- Closes the underside of a drone's motor housing, and comes off to reach the speed controller.
- Fits a round mouth of 49 mm. Two M3 threaded posts, 38 mm apart across the centre, end 2 mm above the mouth's lower edge. The outside may stand 1 mm proud.
- The controller above is rated 40 A and is cooled by air drawn in from below. Water that gets in must drain.
- A position lamp on the centre line must show downward through a clear disc, 10 mm across and 3 mm thick, glued in.
- No load beyond the air stream and handling; 0 to 35 °C outdoors.
- 300 a year.

With no real load and a flat seat, this is a plain disc routed from ABS sheet. A laser would melt the edges, and ABS gives off hydrogen cyanide when it burns. At 300 a year it needs no tool.

The 3 mm sheet matches the clear disc, and stands about 1 mm proud of the edge. A diameter of 48.4 leaves 0.3 all round in the mouth.

Air comes in by four slots, 3 mm wide: two 28 long, beside the lamp, and two 20 long, further out. Together they open about 280 mm². Being at the lowest point, they also drain the housing. The outer pair is shorter, to keep a 4 mm rim, and 3.5 mm of sheet remains between neighbouring slots.

The centre hole is 10.3 for the clear disc and its glue. Two 3.4 mm holes take the M3 screws on the line between the slots, where the sheet is widest.

CAD program (CadQuery, mm):

```python
"""Pod cover."""

import cadquery as cq

BOND = 0.15  # glue line round the clear disc
POD_MOUTH = 49
LUG_R = 19
COVER_T = 3
LENS_D = 10

cover = (
    cq.Workplane("XY")
    .circle(POD_MOUTH / 2 - 0.3)
    .circle(LENS_D / 2 + BOND)
    .pushPoints([(0, -LUG_R), (0, LUG_R)])
    .circle(3.4 / 2)
)
for apart, length in ((20, 28), (33, 20)):
    cover = cover.pushPoints([(-apart / 2, 0), (apart / 2, 0)]).slot2D(length, 3, 90)  # air inlet and drain

result = cover.extrude(COVER_T)
```
